A cable drum has thin flanges that can't be fixed to its hubs directly. Design the disc that joins them, one on each side, 1,200 a year. Centred on the shaft's axis, its neighbours are: a 20 mm shaft with a 5 mm wide key standing out to 12 mm radius, over which the disc must slide during assembly; a 50 mm hub with four M5 threads on 18 mm radius; and a 1 mm steel flange with a 140 mm bore and four 6 mm holes on 91 mm radius, where M5 screws enter the drum's tie rods. The key lies in line with one tie rod, and the hub threads lie at 45 degrees to it. The flange's windows begin at 105 mm radius and stay open. The disc passes 22.5 N·m between hub and drum, and stiffens the flange against the wound cable.

The disc has to bridge from 18 to 91 mm radius and back up a thin flange. A flat laser-cut blank in 2.5 mm S235 does both, with no forming. At 200 mm diameter it overlaps the flange by a 30 mm wide ring and stops 5 mm short of the windows.

The torque is small at the screws: 22.5 / (4 x 0.018) = 313 N each at the hub and 62 N each at the tie rods. All eight holes are 5.5 mm, which gives the M5 screws enough play to line up through disc and flange.

The centre hole is 20.4 mm, and a 6 mm wide notch reaches out to 13 mm radius. This clears the key by 0.5 mm on each side and 1 mm at the top, so the disc can be screwed to its hub first and slid along the shaft as one unit. The same disc fits either side. It is tumbled to break the edges, then powder coated.

The part in FreeCAD (millimetres):

```python
"""Hub plate."""

import math

import FreeCAD as App
import Part
from FreeCAD import Vector

PLATE_D = 200
PLATE_T = 2.5
TIE_R = 91
HUB_SCREW_R = 18
SHAFT_D = 20
KEY_W = 5


def polar_holes(radius, start_angle=0):
    holes = []
    for i in range(4):
        a = math.radians(start_angle + i * 90)
        center = Vector(radius * math.cos(a), radius * math.sin(a), 0)
        holes.append(Part.makeCylinder(2.75, PLATE_T, center))
    return holes


plate = Part.makeCylinder(PLATE_D / 2, PLATE_T)
plate = plate.cut(Part.makeCylinder(SHAFT_D / 2 + 0.2, PLATE_T))
for hole in polar_holes(TIE_R) + polar_holes(HUB_SCREW_R, start_angle=45):
    plate = plate.cut(hole)

# passes the key
key = Part.makeBox(6, KEY_W + 1, PLATE_T, Vector(SHAFT_D / 2 - 3, -(KEY_W + 1) / 2, 0))
plate = plate.cut(key)

result = plate.removeSplitter()
Part.show(result)
```
